This part ends the travel of a linear axis's carriage and holds the user's M12x1 switch or shock absorber; 800 are needed a year, for use indoors. Measured from the rail's centreline on the beam's face, M6 slot nuts and 10 H7 recesses 2 mm deep lie 15 mm above and below, and the face reaches 34 mm up and 40 mm down. The rail is 15 mm wide and stands 15.2 mm proud; a 16 mm steel-capped buffer strikes with 1.7 kN at 27 mm above the centreline at one end of the axis and 27 mm below it at the other, always 10.5 mm in front of the face, and at each end the M12x1 device sits at the other of these two points, while tool plates pass 32 mm in front.

One shape should serve both ends, so the stop is symmetrical about the rail. It is milled from 6061-T6, 16 mm thick, 68 mm high and 25 mm proud. A 16 x 16 mm notch clears the rail and leaves 9 mm of metal across it.

Centring rings in two 10 mm recesses take the blow, and two M6 screws hold the stop down. The blow tips it about its back edge: 1,700 N x 10.5 / 7.4 mm is 2.4 kN. The nearer screw takes 1.4 times that, 3.4 kN, just under the 3.75 kN from tightening to 4.5 N m. With low heads on lock washers the screws end 30.6 mm out, behind the tool plates.

Both M12x1 threads run right through, so a device can be set from behind. The height ends flush with the beam's upper edge, which leaves only 1 mm of metal outside each thread, and 0.4 mm at the chamfered edges. Two M4 threads also run through.

The part in CadQuery (millimetres):

```python
"""Stop."""

import cadquery as cq

PITCH_CLEAR = {2.5: 2.9, 3: 3.4, 4: 4.5, 5: 5.5, 6: 6.6}
CLEAR = PITCH_CLEAR
SMALL_LEAD = 0.3
EDGE = 0.6  # broken edges of the blocks
GRID = 30
RING_D, RING_SEAT = 10, 2  # seats 10 H7 for centring rings
BUFFER_Y, BUFFER_UP = -10.5, 27
STOP_T, STOP_H, STOP_D, STOP_CORNER, STOP_BLEND, STOP_NOTCH = 16, 68, 25, 11, 6, 16
STOP_M = 12  # M12x1 right through: the user's proximity switch or shock absorber is set from behind, in the thread that the buffer doesn't strike
STOP_HOLES = [(BUFFER_Y, k * BUFFER_UP) for k in (-1, 1)]
STOP_THREADS = [(-20.5, k * 21.5) for k in (-1, 1)]

STOP_HALF = [(0, STOP_H / 2), (STOP_CORNER - STOP_D, STOP_H / 2), (-STOP_D, STOP_H / 2 - STOP_CORNER)]
STOP_OUTLINE = STOP_HALF + [(y, -z) for y, z in STOP_HALF[::-1]]

stop = (
    cq.Workplane("YZ", origin=(-STOP_T / 2, 0, 0))
    .polyline(STOP_OUTLINE)
    .close()
    .extrude(STOP_T)
    .edges("|X and (not >Y)")
    .fillet(STOP_BLEND)
    .faces("<X or >X")
    .edges()
    .chamfer(EDGE)
    .moveTo(-STOP_NOTCH / 2, 0)
    .rect(STOP_NOTCH, STOP_NOTCH)
    .cutBlind(STOP_T)
    .pushPoints(STOP_HOLES)
    .circle(STOP_M / 2)
    .cutBlind(STOP_T)
    .pushPoints(STOP_THREADS)
    .circle(4 / 2)
    .cutBlind(STOP_T)
)

seats = cq.Workplane("XZ").pushPoints([(0, k * GRID / 2) for k in (-1, 1)])
stop = (
    stop.cut(seats.circle(CLEAR[6] / 2).extrude(STOP_D))
    .cut(seats.circle(RING_D / 2).extrude(RING_SEAT))
    .faces(">Y")
    .edges("%CIRCLE")
    .chamfer(SMALL_LEAD)
)

result = stop
```
